- A servo gear that must turn round a fixed tower standing on its own axis.
- Datum: underside of its teeth, z = 0.
- Tower: 10.4 mm across up to z = 2.85, then a collar 7.6 mm across up to z = 5.6.
- Driven by 14 teeth of module 0.4, shift +0.2, at 15.2 mm centres; full teeth from z = -0.6 to 2.55. Reduction 4.43:1.
- On that neighbouring axis a 10.5 mm pinion begins at z = 2.6, and a wheel below ends at z = -0.6.
- Another wheel passes overhead at z = 8.2.
- Passes 0.62 N m at stall to a 14-tooth pinion of module 0.4, whose teeth are cut to 6.0 mm between z = 5.7 and 7.2, under a shoulder.
- Up to 777 rpm, greased; 10,000 a year.

A flat wheel would run into the tower, so this one is a hat. The toothed brim is 2.1 mm thick, and a drum rises from it to 7.2 mm, where its 1.5 mm top takes the pinion.

The hollow is 13 mm across and clears the tower by 1.3 mm all round. The underside of the top passes 0.1 mm over the collar, which therefore stops the wheel from sliding off its pinion. Outside, the drum is 16 mm across and stays almost 2 mm from the neighbouring pinion. The brim runs 0.5 mm below that pinion.

The brim has 62 teeth with a shift of -0.2. The hat is turned from bar in 16MnCr5 and hollowed from the other side. The toothed hole is then broached 0.05 mm tight on the pinion's tips, the brim hobbed and the piece case-hardened.

The model, in CadQuery:

```python
"""Second wheel."""

import math
import cadquery as cq

SMALL_PINION, STEEL_WHEEL = (0.4, 14, 0.2, 0.02), (0.4, 62, -0.2, 0.02)  # module, teeth, profile shift, backlash off each gear's teeth
PRESSURE_ANGLE = 20
TOOTH_PRESS = 0.04  # a wheel's toothed hole is so much narrower than its pinion's teeth
BEVEL_H = 0.25  # the top face of each wheel falls by so much toward the tips of its teeth


def tip_d(gear):
    module, teeth, shift, _ = gear
    return module * (teeth + 2 + 2 * shift)


def bevel_d(gear):
    """A wheel's bevel begins just inside the roots."""
    return tip_d(gear) - 5.5 * gear[0]


EDGE, LEAD_IN = 0.2, 0.3  # chamfers under the teeth, and at the mouth of the hollow
WHEEL_2_H = 2.1
DRUM_D = 16
DRUM_H = 7.2
DRUM_EDGE = 0.4
DRUM_WALL = 1.5  # the drum is hollow and passes over the motor tower
SMALL_HOLE = (5.1, 5.95)


def polar(radius, angle):
    return radius * math.cos(angle), radius * math.sin(angle)


def toothed(gear, outside_d, root_d=None, thinner=0):
    """The outline of a spur gear with involute teeth out to outside_d; the first gap lies on +x."""
    module, teeth, shift, backlash = gear
    alpha, pitch_r, pitch = math.radians(PRESSURE_ANGLE), module * teeth / 2, 2 * math.pi / teeth
    base_r, root_r = pitch_r * math.cos(alpha), root_d / 2 if root_d else pitch_r + module * (shift - 1.25)
    on_pitch = (module * (math.pi / 2 - 2 * shift * math.tan(alpha)) + backlash + thinner) / (2 * pitch_r)
    low, high = max(base_r, root_r + 0.3 * module), outside_d / 2

    def flank(r, gap, side):
        roll = math.acos(base_r / r)
        return polar(r, gap * pitch + side * (on_pitch + math.tan(roll) - roll - math.tan(alpha) + alpha))

    outline = cq.Workplane("XY").moveTo(*flank(high, 0, -1))
    for gap in range(teeth):
        outline = (
            outline
            .threePointArc(flank((low + high) / 2, gap, -1), flank(low, gap, -1))
            .threePointArc(polar(root_r, gap * pitch), flank(low, gap, 1))
            .threePointArc(flank((low + high) / 2, gap, 1), flank(high, gap, 1))
            .threePointArc(polar(high, (gap + 0.5) * pitch), flank(high, gap + 1, -1))
        )
    return outline.close()


def tooth_gaps(gear, height):
    """The tooth gaps to cut into a blank, from its underside up."""
    d = tip_d(gear) + 0.04
    return cq.Workplane("XY").circle(d / 2 + 1).extrude(height).cut(toothed(gear, d).extrude(height))


def toothed_hole(pinion, diameters):
    """The hole in a wheel into which its pinion's shortened teeth are pressed."""
    inner_d, outer_d = diameters
    return toothed(pinion, outer_d, inner_d, TOOTH_PRESS)


def half_section(*points):
    """Half the section of a round piece, from (diameter, z) corners."""
    return cq.Workplane("XZ").polyline([(d / 2, z) for d, z in points]).close()


def wheel_rim(gear, height):
    """The rim of a wheel, from its chamfered underside up over its bevel."""
    d = tip_d(gear)
    return (d - 2 * EDGE, 0), (d, EDGE), (d, height - BEVEL_H), (bevel_d(gear), height)


hollow_d, hollow_h = DRUM_D - 2 * DRUM_WALL, DRUM_H - DRUM_WALL
wheel = (
    half_section((0, hollow_h), (hollow_d, hollow_h), (hollow_d, LEAD_IN), (hollow_d + 2 * LEAD_IN, 0), *wheel_rim(STEEL_WHEEL, WHEEL_2_H),
                 (DRUM_D, WHEEL_2_H), (DRUM_D, DRUM_H - DRUM_EDGE), (DRUM_D - 2 * DRUM_EDGE, DRUM_H), (0, DRUM_H))
    .revolve(360, (0, 0, 0), (0, 1, 0))
    .cut(toothed_hole(SMALL_PINION, SMALL_HOLE).extrude(DRUM_H))
    .cut(tooth_gaps(STEEL_WHEEL, WHEEL_2_H))
)

result = wheel
```
